The steering angle of a tow tractor's drive is read by an encoder, and this pinion turns it. It meshes with a steel ring gear: spur, module 3, 110 teeth, 20° pressure angle, 22 mm face, teeth thinned by 0.1 mm. The centre distance is 192 mm.

The encoder's shaft is 12 mm in diameter with a 4 × 4 × 16 mm key. The pinion sits between a 16 mm collar and an 18 mm end washer, 24 mm apart; the washer is screwed hard against the shaft's end. The ring's face spans from 4 mm below the washer end of the pinion to 18 mm above it. Above the ring, a bearing comes within 37 mm of our shaft's axis.

The ring swings ±90° at up to 60°/s. The only load is the encoder's drag. Play may cost 0.3° of steering at most. It runs indoors at 5 to 40 °C. Make 300 a year.

Centre distance and module leave one tooth count: 2 × 192/3 − 110 = 18. That is just enough for full-depth 20° teeth without undercut.

The teeth carry only the encoder's drag, so acetal will do, and it runs on the steel ring without relying on grease. The blank is turned from rod, hobbed, and broached for the key.

Acetal grows more than steel. Over 20 K the 54 mm pitch circle gains about 0.12 mm. The teeth are therefore thinned by 0.2 mm so that they cannot bind. With the ring's 0.1 mm the play is 0.3 mm at a radius of 165 mm, or 0.1° of steering, inside the 0.3° allowed.

A 12 mm tooth face lies wholly within the ring's face. The rest of the 24 mm length is a 30 mm hub, which clears the bearing above and gives the key its full length. The end washer bears on the shaft's end, so it keeps the pinion in place but does not clamp it, and the key alone turns the shaft. Play of 0.05 mm at the key, 6 mm from the axis, would add 0.08° of steering: 0.18° in all, still inside the 0.3°.

The model, in CadQuery:

```python
"""Sensor pinion."""

import math
import cadquery as cq

BACKLASH = 0.1
STEER_MODULE = 3
SENSOR_TEETH = 18
SENSOR_GEAR_SIZES = (12, 30, 24)
SENSOR_KEY = (4, 4, 16)
SENSOR_SHAFT = 12


def gear_profile(module, teeth, backlash=BACKLASH, addendum=1, dedendum=1.25):
    """The outline of an involute gear with 20 degree teeth, one of them on +x."""
    pitch = module * teeth / 2
    pressure = math.radians(20)
    base, tip, root = pitch * math.cos(pressure), pitch + module * addendum, pitch - module * dedendum
    half = (module * math.pi / 2 - backlash) / 2 / pitch + math.tan(pressure) - pressure

    def flank(r, k, side):
        roll = math.acos(min(base / r, 1))
        angle = 2 * math.pi * k / teeth + side * (half - math.tan(roll) + roll)
        return r * math.cos(angle), r * math.sin(angle)

    middle = (base + tip) / 2
    profile = cq.Workplane("XY").moveTo(*flank(root, -1, 1))
    for k in range(teeth):
        profile = (
            profile.lineTo(*flank(root, k, -1))
            .lineTo(*flank(base, k, -1))
            .threePointArc(flank(middle, k, -1), flank(tip, k, -1))
            .lineTo(*flank(tip, k, 1))
            .threePointArc(flank(middle, k, 1), flank(base, k, 1))
            .lineTo(*flank(root, k, 1))
        )
    return profile.close()


def keyway_depth(bore, key):
    """From the axis to the floor of a hub's keyway, to DIN 6885."""
    return bore / 2 + {4: 1.8, 5: 2.3, 6: 2.8, 8: 3.3}[key[0]]


def keyed_bore(bore, key, length):
    keyway = cq.Workplane("XY").box(keyway_depth(bore, key), key[0], length, centered=(False, True, False))
    return cq.Workplane("XY").circle(bore / 2).extrude(length).union(keyway)


def make_sensor_pinion():
    face, hub, length = SENSOR_GEAR_SIZES
    return (
        gear_profile(STEER_MODULE, SENSOR_TEETH, backlash=2 * BACKLASH)
        .extrude(face)
        .union(cq.Workplane("XY", origin=(0, 0, face)).circle(hub / 2).extrude(length - face))
        .cut(keyed_bore(SENSOR_SHAFT, SENSOR_KEY, 30).translate((0, 0, -1)))
    )


result = make_sensor_pinion()
```
